The base carries a 16 kg table-top robot arm, which one fitter lifts by it, and houses the motor that turns the arm ±160°. Measured from the bench and the turning axis, it meets M8 bolts on a 135 mm square and 6 mm dowels 144 mm apart, 49 mm ahead; a reducer (74 mm body, 95 mm flange, twelve M3 on 84 mm) seated 160 mm up; a motor plate 107.5 mm up, whose two M5 screws lie 29 mm sideways and 11 mm lengthwise either side of a point 48.8 mm ahead; a rear panel, 108 × 128 mm with six M3, 140 mm behind; a floor plate with four M3 on 94 × 104 mm; a harness clip, whose M5 screw lies 81.8 mm up, 44 mm behind and 14.5 mm to the left; and two M4 earth screws, one 96 mm up, 53 mm behind and 20 mm to the right, the other 81.8 mm up, 33 mm behind and 32 mm to the right. The 170 mm turret turns 156 mm up, its six screws on 119 mm are driven from below, and its 8 mm stop pin, at 73 mm radius, brings 740 N to a 10 mm urethane buffer at either end of its groove; indoors, 1,500 a year.

The part is a hollow drum with a rear box, full of posts and bosses, so I cast it in A356 with sand cores and machine the faces. The drum is 160 mm across with 4 mm walls and is open below for the motor and belt.

The deck lies at 155 mm, 1 mm under the turret. The stop pin runs there in a groove 10 mm wide and 6.5 mm deep. The deck is 9 mm thick inside and 15 mm toward the rim, which leaves 8.5 mm under the groove. Six 11 mm holes let a key reach the turret's screws.

Two posts hang from the deck to the motor plate, with M5 threads, and longer ones take a harness clip and earth screws. The foot is 15 mm thick at the bolts, with 10 mm holes, because the reamed dowel holes do the locating. A 72 mm wide grip is sunk 9 mm into each side for lifting. That alone would take only the fingertips, which is too little hold on a top-heavy 16 kg arm. So the brow over each grip stands out 11 mm past the foot, to 91 mm from the axis, and the fingers have a ledge 20 mm deep. Its edge is 6.5 mm thick after draft, and the brow's sides end 8 mm above the bench, so that the base stands on its machined foot alone.

The model, in CadQuery:

```python
"""Base."""

import math
import cadquery as cq

POSE = {"J1": -66}
LIMITS = {"J1": (-160, 160)}
SIDES = (-1, 1)
PITCH = {3: 0.5, 4: 0.7, 5: 0.8, 6: 1, 8: 1.25}
LEAD_IN, REAM_STOCK, STOCK, DRAFT, EDGE_RADIUS = 0.5, 0.2, 2, 1.5, 2
J1_FLANGE, J1_CIRCLE, J1_SCREW, J1_SCREWS, J1_BODY = 95, 84, 3, 12, 74
MOTOR_TEETH, REDUCER_TEETH, BELT_TEETH = 20, 60, 75
BELT_PITCH = 3
STOP_RADIUS, STOP_PIN, STOP_GROOVE, STOP_DEPTH = 73, 8, 10, 6.5
OVERRUN = 1
FOOT = 160
FOOT_CORNER = 10
FOOT_HEIGHT = 15
FOOT_HOLES = 135
FOOT_HOLE = 10
FOOT_RIDGE, FOOT_EAVES, FOOT_STEP = 23, 18, 56
DOWEL_X, DOWEL_SPAN, DOWEL_HOLE = -49, 144, 6
DRUM_RADIUS, SKIRT_RADIUS, FLARE_TOP, BASE_HEIGHT, BASE_WALL = 80, 85, 145, 155, 4
BOX_END, BOX_WIDTH, BOX_BOTTOM, BOX_TOP, BOX_RISE, BOX_BLEND = 140, 112, 8, 140, 16, 5
BOX_SPOT = (97, -44, 145.2)
GRIP_WIDTH, GRIP_HEIGHT, GRIP_FLOOR, UNDERSIDE = 72, 31, 71, 6
GRIP_LEDGE = 20  # the fingers' hold under each brow, from the grip's floor outward
DECK = 146
J1_SEAT = 160
J1_MOTOR_FACE = 105
DECK_RING, DECK_RAMP = 140, (52, 64)  # the deck thickens between these radii, and keeps 8.5 under the stop groove
PANEL_MIDDLE = 74
PANEL_SCREWS = (100, 56)
HUB_CIRCLE = 119
MOTOR_PLATE = 2.5
LARGE_PLATE_SLOT = (29, -11)
CLIP_BORE, CLIP_REACH = 15, 14.5
CLIP_BAND = 0.8
CLIP_LINER = 1.5
HARNESS_HEIGHT = 72
BASE_CLIP_X = 44


def at(x=0, y=0, z=0):
    return cq.Location(cq.Vector(x, y, z))


def turned(angle):
    return cq.Location((0, 0, 0), (0, 0, 1), angle)


def facing(point, way, across=(1, 0, 0)):
    """A place on a face whose z points out of it."""
    return cq.Location(cq.Plane(origin=point, xDir=across, normal=way))


def side(hand, y, x=0, z=0):
    return facing((x, hand * y, z), (0, hand, 0))


def end(hand, x, y=0, z=0):
    return facing((x, y, z), (hand, 0, 0), (0, 1, 0))


def lifted(place, height):
    return place * at(0, 0, height)


def ring(place, circle, count, start=0):
    return [place * turned(start + 360 * k / count) * at(circle / 2) for k in range(count)]


def corners(place, size):
    return [place * at(i * size[0] / 2, j * size[1] / 2) for i in SIDES for j in SIDES]


def pair(place, offset):
    return [place * at(i * offset[0], i * offset[1]) for i in SIDES]


def polar(radius, angle, x=0, y=0):
    return x + radius * math.cos(math.radians(angle)), y + radius * math.sin(math.radians(angle))


def pitch_radius(teeth):
    return teeth * BELT_PITCH / math.tau


def centres():
    """The distance between a belt's pulleys."""
    free = (BELT_TEETH - (MOTOR_TEETH + REDUCER_TEETH) / 2) * BELT_PITCH
    return (free + math.sqrt(free**2 - 8 * pitch_radius(REDUCER_TEETH - MOTOR_TEETH) ** 2)) / 4


def stop_angle():
    """From the middle of a stop groove to the buffer at either end."""
    low, high = LIMITS["J1"]
    return (high - low) / 2 + OVERRUN + 2 * math.degrees(math.asin((STOP_PIN + STOP_GROOVE) / 4 / STOP_RADIUS))


FLIP = cq.Location((0, 0, 0), (1, 0, 0), 180)
J1_MOTOR = at(-centres(), 0, J1_MOTOR_FACE) * turned(90)
J1_AT = at(0, 0, J1_SEAT)
BASE_TOP = at(0, 0, BASE_HEIGHT)
J1_GROOVE = BASE_TOP * turned(90)
BASE_REAR, BASE_UNDER = end(1, BOX_END, z=PANEL_MIDDLE), at(0, 0, UNDERSIDE) * FLIP
PANEL_HOLES = [at(i * PANEL_SCREWS[0] / 2, j * PANEL_SCREWS[1]) for i in SIDES for j in (-1, 0, 1)]
CLIP_SEAT = HARNESS_HEIGHT + CLIP_BORE / 2 + CLIP_LINER + CLIP_BAND
BASE_CLIP = facing((BASE_CLIP_X, -CLIP_REACH, CLIP_SEAT), (0, 0, -1), (0, 1, 0))
EARTH_SEATS = [facing((53, 20, 96), (0, 0, -1)), facing((33, 32, CLIP_SEAT), (0, 0, -1))]
FOOT_SEATS = corners(at(0, 0, FOOT_HEIGHT), (FOOT_HOLES, FOOT_HOLES))
BOTTOM_HOLES = corners(at(), (94, 104))


def machine(part, tool, places):
    """Takes faces, seats, pockets, grooves and holes out of the part in hand."""
    return part.cut(cq.Compound.makeCompound([tool.val().moved(place) for place in places]))


def section(points):
    """A round piece, from the radii and heights of its half section."""
    return cq.Workplane("XZ").polyline(points).close().revolve(360, (0, 0, 0), (0, 1, 0))


def face(width, height):
    return cq.Workplane().rect(width, height).extrude(STOCK)


def drill(size, depth):
    return cq.Workplane(origin=(0, 0, -depth)).circle(size / 2).extrude(depth)


def spot(size, stock=STOCK):
    return cq.Workplane().circle(size / 2).extrude(stock)


def tap(size, depth):
    return drill(size, depth).union(drill(size - PITCH[size], depth + 2 * PITCH[size]))


def seat(size, depth):
    return section([(0, -depth), (size / 2, -depth), (size / 2, -LEAD_IN), (size / 2 + LEAD_IN, 0), (0, 0)])


def ream(size, depth):
    return seat(size, depth).union(drill(size - REAM_STOCK, depth + 0.6))


def stop_groove():
    angle, half = stop_angle(), STOP_GROOVE / 2
    inner, outer = STOP_RADIUS - half, STOP_RADIUS + half
    return (
        cq.Workplane(origin=(0, 0, -STOP_DEPTH))
        .moveTo(*polar(outer, -angle))
        .threePointArc((outer, 0), polar(outer, angle))
        .threePointArc(polar(half, angle + 90, *polar(STOP_RADIUS, angle)), polar(inner, angle))
        .threePointArc((inner, 0), polar(inner, -angle))
        .threePointArc(polar(half, -angle - 90, *polar(STOP_RADIUS, -angle)), polar(outer, -angle))
        .close()
        .extrude(STOP_DEPTH)
    )


def drafted_pocket(width, height, radius, depth, draft):
    """A round-cornered pocket that widens from its floor outward."""
    grow = depth * math.tan(math.radians(draft))
    floor = cq.Sketch().rect(width, height).vertices().fillet(radius)
    mouth = cq.Sketch().rect(width + 2 * grow, height + 2 * grow).vertices().fillet(radius + grow)
    return cq.Workplane().placeSketch(floor, mouth.moved(at(0, 0, depth))).loft()


def base_outside():
    # drum, flare and reducer boss
    base = (
        cq.Workplane("XZ")
        .moveTo(0, 2)
        .lineTo(DRUM_RADIUS - 1, 2)
        .lineTo(DRUM_RADIUS, 112)
        .tangentArcPoint((SKIRT_RADIUS, FLARE_TOP), relative=False)
        .lineTo(SKIRT_RADIUS, BASE_HEIGHT + STOCK)
        .lineTo(J1_FLANGE / 2 + 3, BASE_HEIGHT + STOCK)
        .lineTo(J1_FLANGE / 2 + 2, J1_SEAT + STOCK)
        .lineTo(0, J1_SEAT + STOCK)
        .close()
        .revolve(360, (0, 0, 0), (0, 1, 0))
    )
    base = base.union(base_foot()).union(base_brows()).union(base_box()).union(base_blend())
    grip = drafted_pocket(GRIP_WIDTH, 2 * GRIP_HEIGHT, 5, GRIP_LEDGE + 1, 2 * DRAFT)
    return machine(base, grip, [side(hand, GRIP_FLOOR) for hand in SIDES])


def base_foot():
    half, corner = FOOT / 2, FOOT_HOLES / 2 + FOOT_CORNER
    roof = (
        cq.Workplane("YZ")
        .polyline([(-90, -5), (90, -5), (90, FOOT_EAVES), (0, FOOT_RIDGE), (-90, FOOT_EAVES)])
        .close()
        .extrude(FOOT, both=True)
    )
    foot = (
        cq.Workplane(origin=(0, 0, -STOCK))
        .polyline([polar(half if k % 2 == 0 else corner * math.sqrt(2), 45 * k) for k in range(8)])
        .close()
        .extrude(30)
        .edges("|Z")
        .filter(lambda edge: min(abs(edge.Center().x), abs(edge.Center().y)) > 1)
        .fillet(FOOT_CORNER)
        .intersect(roof)
        .edges()
        .filter(lambda edge: edge.Center().z > FOOT_HEIGHT and abs(edge.Center().y) > 1)
        .fillet(EDGE_RADIUS)
    )
    # the corners step down for the bolts
    step = drafted_pocket(2 * (half - FOOT_STEP), FOOT_RIDGE, 1.5, half - FOOT_STEP + 1, DRAFT)
    middle = FOOT_HEIGHT + 1.5 + FOOT_RIDGE / 2
    return machine(foot, step, [side(hand, FOOT_STEP, i * half, middle) for hand in SIDES for i in SIDES])


def base_brows():
    """Brows over the hand grips."""
    reach = GRIP_FLOOR + GRIP_LEDGE
    inset = reach * math.tan(math.radians(DRAFT))

    def brow(inset):
        half = (GRIP_WIDTH + 18) / 2 - inset
        low, high = UNDERSIDE + inset, GRIP_HEIGHT + 10 - inset  # clear of the bench where they stand out past the foot
        points = [(-half, low), (half, low), (half, high), (-half, high), (-half, low)]
        return cq.Sketch().polygon(points).vertices(">Y").fillet(10 - inset)

    return (
        cq.Workplane("XZ")
        .placeSketch(brow(inset).moved(at(0, 0, -reach)), brow(0), brow(inset).moved(at(0, 0, reach)))
        .loft(ruled=True)
    )


def base_box():
    lean, half = 1.2, BOX_WIDTH / 2

    def frame(top):
        points = [(0, BOX_BOTTOM - lean), (half, BOX_BOTTOM), (half, top - lean), (0, top), (-half, top - lean), (-half, BOX_BOTTOM)]
        return cq.Sketch().polygon(points + points[:1]).vertices("<X or >X").fillet(6)

    return (
        cq.Workplane("YZ")
        .placeSketch(frame(BOX_TOP + BOX_RISE).moved(at(0, 0, 40)), frame(BOX_TOP).moved(at(0, 0, BOX_END + STOCK)))
        .loft(ruled=True)
    )


def base_blend():
    """The box's roof where it sweeps up into the drum's rim."""
    rim = cq.Workplane(origin=(0, 0, FLARE_TOP)).rect(4 * BOX_END, 4 * BOX_END).extrude(BASE_HEIGHT + STOCK - FLARE_TOP)
    return (
        cq.Workplane()
        .cylinder(2 * BASE_HEIGHT, SKIRT_RADIUS, centered=(True, True, False))
        .union(base_box())
        .edges(cq.selectors.BoxSelector((0, -BOX_WIDTH, BOX_TOP), (SKIRT_RADIUS, BOX_WIDTH, BASE_HEIGHT)))
        .fillet(BOX_BLEND)
        .intersect(rim)
    )


def base_room():
    inside, bore = DRUM_RADIUS - BASE_WALL, J1_BODY / 2 - STOCK
    room = section([(0, -10), (inside - 1, -10), (inside, 112), (inside + 1.5, DECK_RING - 5), (inside - 3, DECK_RING), (DECK_RAMP[1], DECK_RING), (DECK_RAMP[0], DECK), (bore, DECK), (bore, J1_SEAT + 10), (0, J1_SEAT + 10)])
    # rear box
    room = room.union(
        cq.Workplane("XZ")
        .polyline([(30, BOX_BOTTOM + 5), (BOX_END - 9, BOX_BOTTOM + 5), (BOX_END - 9, BOX_TOP - 5), (85, DECK_RING), (30, DECK_RING)])
        .close()
        .extrude(BOX_WIDTH / 2 - BASE_WALL, both=True)
    )
    room = room.union(
        cq.Workplane("YZ", origin=(BOX_END, 0, PANEL_MIDDLE)).rect(90, 112).extrude(12, both=True).edges("|X").fillet(6)
    )
    # walls behind the hand grips
    wall = cq.Workplane().box(GRIP_WIDTH + 10, 20, GRIP_HEIGHT + 21, centered=(True, True, False))
    room = machine(room, wall, [at(0, hand * (GRIP_FLOOR - BASE_WALL + 10), -15) for hand in SIDES])
    # round-ended strips from each screw toward its wall
    for hole in BOTTOM_HOLES:
        x, y, _ = hole.toTuple()[0]
        way = math.degrees(math.atan2(y, x))
        room = room.cut(cq.Workplane(origin=(*polar(7 / 2, way, x, y), 17)).slot2D(7 + 10, 10, way).extrude(-30))
    # posts of the J1 motor plate
    post = cq.Workplane(obj=cq.Solid.makeCone(7, 8.5, DECK - J1_MOTOR_FACE + 1))
    room = machine(room, post, pair(lifted(J1_MOTOR, MOTOR_PLATE - STOCK), LARGE_PLATE_SLOT))
    # posts of the harness clip and the earth screws
    for place in (BASE_CLIP, *EARTH_SEATS):
        x, y, z = place.toTuple()[0]
        room = room.cut(cq.Solid.makeCone(5.5, 7, DECK - z + STOCK + 1).moved(at(x, y, z - STOCK)))
    return room


MOTOR_POSTS = pair(lifted(J1_MOTOR, MOTOR_PLATE), LARGE_PLATE_SLOT)
MOTOR_WELLS = pair(lifted(J1_MOTOR, MOTOR_PLATE + 12), LARGE_PLATE_SLOT)
RELIEF = cq.Workplane(origin=(0, 0, -UNDERSIDE)).rect(GRIP_WIDTH + 1, FOOT + 24).extrude(UNDERSIDE).edges("|Z").fillet(11)
RIM = cq.Workplane().circle(SKIRT_RADIUS + 2).circle((J1_FLANGE + 1) / 2).extrude(J1_SEAT + STOCK - BASE_HEIGHT)

BASE_CUTS = [
    (face(FOOT + 2, FOOT + 2), [FLIP]),  # foot
    (RELIEF, [FLIP]),  # relief between the grips
    (drill(2 * DRUM_RADIUS - 7, UNDERSIDE), [FLIP]),  # bottom plate recess
    (drill(FOOT_HOLE, FOOT_HEIGHT + 3), corners(FLIP, (FOOT_HOLES, FOOT_HOLES))),  # foot holes
    (ream(DOWEL_HOLE, FOOT_RIDGE - 1), pair(at(DOWEL_X) * FLIP, (0, DOWEL_SPAN / 2))),  # locating holes
    (tap(3, 8), [BASE_UNDER * p for p in BOTTOM_HOLES]),  # bottom plate threads
    (spot(15), [p * FLIP for p in MOTOR_POSTS]),  # motor posts
    (spot(14), [BASE_CLIP, *EARTH_SEATS]),  # clip and earth faces
    (tap(5, 7.5), [BASE_CLIP]),  # clip thread
    (tap(4, 7.5), EARTH_SEATS),  # earth threads
    (RIM, [BASE_TOP]),  # deck
    (face(J1_FLANGE + 6, J1_FLANGE + 6), [J1_AT]),  # J1 reducer face
    (seat(J1_BODY, J1_SEAT - DECK + 1), [J1_AT]),  # J1 reducer bore
    (tap(J1_SCREW, 10.5), ring(J1_AT, J1_CIRCLE, J1_SCREWS)),  # J1 reducer threads
    (stop_groove(), [J1_GROOVE]),  # stop groove
    (drill(11, BASE_HEIGHT - DECK_RING + 1), ring(BASE_TOP, HUB_CIRCLE, 6, POSE["J1"])),  # access holes to the turret screws
    (spot(8, J1_SEAT - J1_MOTOR_FACE - 14), MOTOR_WELLS),  # motor post wells
    (tap(5, 14), MOTOR_WELLS),  # motor post threads
    (spot(18, 3), FOOT_SEATS),  # foot bolt faces
    (spot(10, 3), [at(*BOX_SPOT)]),  # spot on the box
    (face(BOX_WIDTH + 4, BOX_TOP), [BASE_REAR]),  # rear face
    (tap(3, 10), [BASE_REAR * p for p in PANEL_HOLES]),  # panel threads
]


def make_base():
    base = base_outside().cut(base_room())
    for tool, places in BASE_CUTS:
        base = machine(base, tool, places)
    return base


result = make_base()
```
